- Keeps hands off the band heaters of an upright injection barrel, from the front and both sides.
- Datum: the barrel's axis and the underside of the carriage plate through which the barrel passes.
- Heaters: five, 104 mm across and 110 mm long, at 220 to 260 C, the lowest the hottest. Their lower ends lie 135 to 675 mm below the plate, in steps of 135 mm. Their terminals and leads point to the rear.
- Fixing place: the plate's front face, 95 mm ahead of the axis, with two M6 threads 44 mm apart and 30 mm above the underside.
- Room: 260 mm between two blocks beside the barrel. A fixed deck, with a 160 mm hole for the barrel and its heaters, lies 560 mm below the plate when the carriage is down.
- The carriage rises 200 mm, and the guard goes with it.
- One per machine, 20 a year.

Heat and touch set the shape: a shell well away from the heaters and open at the back, where the leads come out. I fold it from 1.5 mm stainless sheet, which needs no paint that could burn.

Four bends of 45 degrees make five sides of an octagon, 193 mm across. A rolled half-tube would do the same, but the brake makes this without a roll. The inside is 95 mm from the axis, so 43 mm of air remains round the heaters, and the side blocks are cleared by more than 30 mm.

The front facet runs on upward as a tab with two holes and lies flat on the plate's face. The shell reaches 520 mm down and stops 40 mm above the deck. With the carriage raised, that gap grows to 240 mm: this guard alone would bare the whole lowest heater, at 260 C, and 20 mm of the next, and a longer one would strike the deck. So I ask the deck's designer for a fixed shell that stands inside this one: the same five sides in the same sheet, open at the back, 174 mm across and 260 mm high, with three feet turned outward, and three M6 threads in the deck to hold them, 100 mm from the axis, in front and at both sides. At full lift the two still overlap by 20 mm. There is 8 mm of play on each side, as bends that are 1 degree out can bring the free edges of the two shells 7 mm nearer to each other, and 33 mm of air remains between the fixed shell and the heaters. The guard is centred round the fixed shell before its screws are tightened, and the heaters stay off until both are fitted. The cut edges are broken by 0.3 mm.

The model, in CadQuery:

```python
"""Barrel guard. X points up from the underside of the carriage plate; z = 0 is the front facet's outer face, and the barrel's axis lies at y = 0, z = 96.5."""

import math
import cadquery as cq

CLEAR = {3: 3.4, 4: 4.5, 5: 5.5, 6: 6.6, 8: 9, 10: 11, 12: 13.5, 16: 17.5, 20: 22, 36: 39}  # ISO 273
EDGE_BREAK = 0.3  # on cut edges that a hand meets
CARRIAGE_FRONT = -95
GUARD_SCREWS = [(-22, 0), (22, 0)]
BEND_K = 0.38


def allowance(thickness, angle):
    return math.radians(abs(angle)) * thickness * (1 + BEND_K)


def setback(thickness, angle):
    """How much nearer the bend line lies than the outer corner."""
    return 2 * thickness * math.tan(math.radians(abs(angle) / 2)) - allowance(thickness, angle) / 2


GUARD_SHEET, GUARD_DROP = 1.5, 520  # ends 40 above the deck, whose fixed shell, 260 high, covers the gap at full lift

outer = GUARD_SHEET - CARRIAGE_FRONT  # from the barrel's axis to the facets' outer faces
inner = outer - GUARD_SHEET
outer_half = outer * math.tan(math.pi / 8)
inner_half = inner * math.tan(math.pi / 8)
facet = 2 * outer_half - 2 * setback(GUARD_SHEET, 45)
tab = facet / 2 - 5
top = outer - outer_half + setback(GUARD_SHEET, 45) + facet
length = GUARD_DROP - 2

# Five sides of an octagon, open away from the front facet
outside = [(outer, top), (outer, outer - outer_half), (outer_half, 0)]
inside = [(inner, top), (inner, outer - inner_half), (inner_half, GUARD_SHEET)]
profile = (
    outside
    + [(-y, z) for y, z in reversed(outside)]
    + [(-y, z) for y, z in inside]
    + inside[::-1]
)
guard = cq.Workplane("YZ", origin=(-GUARD_DROP, 0, 0)).polyline(profile).close().extrude(length)

# Bends, with an inner radius of one thickness
mid_corner = (outer + inner) / 2 / math.cos(math.pi / 8)


def from_axis(edge):
    return math.hypot(edge.Center().y, edge.Center().z - outer)


guard = (
    guard.edges("|X")
    .filter(lambda e: e.Center().z < outer and from_axis(e) > mid_corner)
    .fillet(2 * GUARD_SHEET)
)
guard = (
    guard.edges("|X")
    .filter(lambda e: e.Center().z < outer and from_axis(e) < mid_corner)
    .fillet(GUARD_SHEET)
)

# Screw tab
guard = guard.union(
    cq.Workplane("XY").box(60, 2 * tab, GUARD_SHEET, centered=(False, True, False)).translate((-10, 0, 0))
)


def is_cut_edge(edge):
    """Leaves out the edges across the sheet and the long lines where the bends begin and end."""
    across = abs(edge.Length() - GUARD_SHEET) < 0.001
    bend_line = abs(edge.Length() - length) < 0.001 and edge.Center().z < outer
    return not across and not bend_line


# Chamfers the cut edges on both sides; round holes stay square
guard = guard.edges().filter(is_cut_edge).chamfer(EDGE_BREAK)

guard = guard.cut(
    cq.Workplane("XY")
    .pushPoints([(30, x) for x, _ in GUARD_SCREWS])
    .circle(CLEAR[6] / 2)
    .extrude(GUARD_SHEET)
)

result = guard
```
